- Carries the swinging float of a pool cleaner on the head's leaning tube.
- Datum: the tube's axis, and the deck that the part stands on, at height 0.
- Tube: 55.9 mm across at the deck, narrowing upward by 0.6 degrees a side. Front key 4 mm wide, to a radius of 30.2 mm. One catch at each side, 5 mm wide, 1 mm high, with a 35 degree underside at height 3.9 to 4.6 mm.
- Wheel hub: turns directly above height 46 mm, on an end face 62 mm across.
- Float link, at the rear: 14 mm pin on a radial axis at height 19 mm. Its flange, 30 mm across, rests 42 mm from the tube's axis; its retaining clip, 20 mm across, sits 35.7 mm from it, and the pin ends 31.7 mm from it. Under the flange a blade, 27.4 x 4.4 mm and 2.8 mm deep, must be stopped at 45 degrees each way.
- Load: 30 N sideways on the float, 160 mm from the pin's axis: 4.8 N m on the stops.
- Fitted and removed by hand; must not trap air.
- Sun and chlorine. 30,000 a year.

The stops set the form. The blade presses along both ends at a mean radius of 10.5 mm: 4,800 / 21 = 230 N each, on about 18 mm², or 13 MPa. ASA stands that as well as the sun, so the stops can be moulded in.

A round saddle, 32 mm across, holds a 14.4 mm bearing for the pin. Two fan-shaped recesses in its face, 3 mm deep, let the blade swing 45 degrees each way. Behind it the wall is flat, for the clip to bear on.

The rest is a domed shell of 2.4 mm wall round a keyed sleeve, joined by ribs. It ends at 46 mm, where the hub turns on top. At each side the sleeve is slit into a loop, 13 mm wide and 16 mm long, which springs over the catch. The catch's sloping face then draws the collar down without play, and lets go at a firm pull.

Six 2 mm holes in the top release air. One slide forms the saddle; the rest draws along the tube.

The part in CadQuery (millimetres):

```python
"""Float collar. z runs up the tube's axis, with the deck at z = 109 and the front toward +y. The barrel is the tube."""

import math
import cadquery as cq

DRAFT_ANGLE = 0.6
DRAFT = math.tan(math.radians(DRAFT_ANGLE))
WALL = 2.4
PLAY = 0.2
BARREL_R = 27.3
JOURNAL_Z = 172.5
KEY_W = 4
KEY_R = 30.2
REST_R = 31
CATCH_W = 5
CATCH_Z = 113
HUB_Z = (155, 186)
DECK_Z = 109
COLLAR_AIR_D = 2
COLLAR_AIR_R = 31.2
REAR_AIR_ANGLES, FRONT_AIR_ANGLES = (255, 285), (42, 72, 108, 138)
COLLAR = [(43.8, DECK_Z), (41.8, 130), (35, HUB_Z[0])]
SADDLE_Z, SADDLE_R, SADDLE_TOP = 128, 16, 42
PIVOT_R = 7
PIVOT_FLOOR = 36
COLLAR_RIB_ANGLES, LOOP_W, LOOP_L, LOOP_SLIT = (27, 57, 123, 153), 13, 16, 2
BLADE_R, BLADE_T, BLADE_L, SWAY = 13.7, 4.4, 2.8, 45  # the sway stops well short of 90 degrees, where the float would rise into line with the pin


def polar(radius, angle):
    return radius * math.cos(math.radians(angle)), radius * math.sin(math.radians(angle))


def block(bottom, top, low, high):
    """A drafted block between two levels, with its (x, y, width, depth) at each."""
    return (
        cq.Workplane("XY", origin=(0, 0, bottom))
        .moveTo(*low[:2]).rect(*low[2:])
        .workplane(offset=top - bottom)
        .moveTo(*high[:2]).rect(*high[2:])
        .loft(ruled=True)
    )


def barrel(z):
    """The barrel's outer radius: it widens downward from the wheel's journal."""
    return BARREL_R + (JOURNAL_Z - z) * DRAFT


def keyed(bottom, top, rooms):
    """The barrel's outline with its key, grown by a room at each end."""
    low, high = [(0, (KEY_R + room) / 2, KEY_W + 2 * room, KEY_R + room) for room in rooms]
    r0, r1 = [barrel(top) + room for room in rooms]
    cone = cq.Solid.makeCone(r0, r1, top - bottom, cq.Vector(0, 0, bottom))
    return block(bottom, top, low, high).union(cone)


def keyed_bore(bottom, top):
    """The bore that slips over the barrel and its key."""
    return keyed(bottom, top, (PLAY + (top - bottom) * DRAFT, PLAY))


def keyed_sleeve(bottom, top, wall):
    """The outside of a sleeve round that bore, with that wall at its free end."""
    lean = (top - bottom) * DRAFT
    return keyed(bottom, top, (PLAY + wall + lean, PLAY + wall + 2 * lean))


def saddle(height):
    """A plane square to the pivot link's axis, that far from the tube's; its x is across the cleaner."""
    return cq.Plane((0, -height, SADDLE_Z), (1, 0, 0), (0, -1, 0))


def saddle_cone(height, r0, r1, length):
    """A cone on the pivot link's axis, outward from that height."""
    return cq.Solid.makeCone(r0, r1, length, cq.Vector(0, -height, SADDLE_Z), cq.Vector(0, -1, 0))


def collar_form(wall):
    """The collar's outside; with a wall, the room in it."""
    (r0, z0), (r1, z1), (r2, z2) = COLLAR
    section = (
        cq.Sketch()
        .arc((r0 - wall, z0), (r1 - wall, z1), (r2 - 0.7 * wall, z2 - wall))
        .segment((0, z2 - wall))
        .segment((0, z0))
        .close()
        .assemble()
    )
    if not wall:
        section = section.vertices(cq.selectors.NearestToPointSelector((r2, z2, 0))).fillet(2).reset()
    return cq.Workplane("XZ").placeSketch(section).revolve(360, (0, 0, 0), (0, 1, 0))


def loop_windows():
    """The windows in the collar's two snap loops, open to its top, where the wheel's hub covers them."""
    inner, outer = BARREL_R - 3, barrel(CATCH_Z) + 2
    top = HUB_Z[0] + 1
    lean = (top - CATCH_Z) * DRAFT
    x, width, depth = (inner + outer) / 2, outer - inner, CATCH_W + 4 * PLAY
    window = block(CATCH_Z, top, (x, 0, width, depth), (x, 0, width + 2 * lean, depth + 2 * lean))
    return window.mirror("YZ", union=True)


def make_float_collar():
    top = HUB_Z[0]
    room = collar_form(WALL)
    # Pad behind the saddle, sleeve and ribs
    pad, lean = SADDLE_R + 1, (top - DECK_Z) * DRAFT
    outline = (
        cq.Workplane(saddle(PIVOT_FLOOR).rotated((-DRAFT_ANGLE, 0, 0)))
        .moveTo(-pad, -0.5)
        .threePointArc((0, -pad), (pad, -0.5))
        .lineTo(pad + lean, top - SADDLE_Z)
        .lineTo(-pad - lean, top - SADDLE_Z)
        .close()
    )
    room = room.cut(cq.Solid.extrudeLinear(outline.val(), [], cq.Vector(0, -SADDLE_TOP, 0)))
    room = room.cut(keyed_sleeve(DECK_Z, top - 1, 1.3))
    rib = (
        cq.Workplane("YZ")
        .polyline([(-0.6, DECK_Z + 2), (0.6, DECK_Z + 2), (0.6 + lean, top), (-0.6 - lean, top)])
        .close()
        .extrude(COLLAR[0][0])
    )
    for angle in COLLAR_RIB_ANGLES:
        room = room.cut(rib.rotate((0, 0, 0), (0, 0, 1), angle))

    collar = (
        collar_form(0)
        .union(saddle_cone(PIVOT_FLOOR + 1, SADDLE_R + 0.6, SADDLE_R, SADDLE_TOP - PIVOT_FLOOR - 1))
        .cut(saddle_cone(SADDLE_TOP, SADDLE_R - 0.5, SADDLE_R + 4.5, 5))
        .cut(room)
        .cut(keyed_bore(DECK_Z - 1, top + 1))
    )
    air = (
        cq.Workplane("XY", origin=(0, 0, top))
        .pushPoints([polar(COLLAR_AIR_R, angle) for angle in REAR_AIR_ANGLES + FRONT_AIR_ANGLES])
        .circle(COLLAR_AIR_D / 2)
        .extrude(WALL + 0.5, both=True)
    )
    collar = collar.cut(air)

    # A slit loop at each side of the sleeve snaps under the body's catch
    collar = collar.cut(loop_windows())
    y, spread = (LOOP_W + LOOP_SLIT) / 2, 2 * LOOP_L * DRAFT
    slit = block(
        DECK_Z, DECK_Z + LOOP_L,
        (0, y, 2 * REST_R + spread, LOOP_SLIT + spread),
        (0, y, 2 * REST_R, LOOP_SLIT),
    )
    collar = collar.cut(slit.mirror("XZ", union=True))

    # Bearing for the pivot link, the two fans whose sides stop its blade, and pockets that even the wall
    bore = PIVOT_R + PLAY
    bearing = (
        cq.Workplane(cq.Plane((0, 0, SADDLE_Z), (1, 0, 0), (0, 0, -1)))
        .polyline([
            (0, PIVOT_FLOOR - 1),
            (bore - 0.05, PIVOT_FLOOR - 1),
            (bore + 0.05, SADDLE_TOP - 0.6),
            (bore + 0.65, SADDLE_TOP),
            (0, SADDLE_TOP),
        ])
        .close()
        .revolve(360, (0, 0, 0), (0, 1, 0))
    )
    reach, floor = BLADE_R + PLAY, SADDLE_TOP - BLADE_L - PLAY
    depth = SADDLE_TOP - floor
    fans = cq.Workplane(saddle(floor)).circle(reach).extrude(depth)
    # The stops left standing at each side of the blade's sweep
    tip = BLADE_T / 2 / math.cos(math.radians(SWAY))
    dx, dy = polar(2 * reach, 90 - SWAY)
    for side in (1, -1):
        stop = (
            cq.Workplane(saddle(floor))
            .polyline([(side * tip, 0), (side * (tip + dx), dy), (side * (tip + dx), -dy)])
            .close()
            .extrude(depth)
        )
        fans = fans.cut(stop)
    pockets = (
        cq.Workplane(saddle(floor))
        .rarray(PIVOT_R + SADDLE_R - 1, 1, 2, 1)
        .slot2D(7, 3, 90)
        .extrude(depth)
    )
    return collar.cut(bearing).cut(fans).cut(pockets)


result = make_float_collar()
```
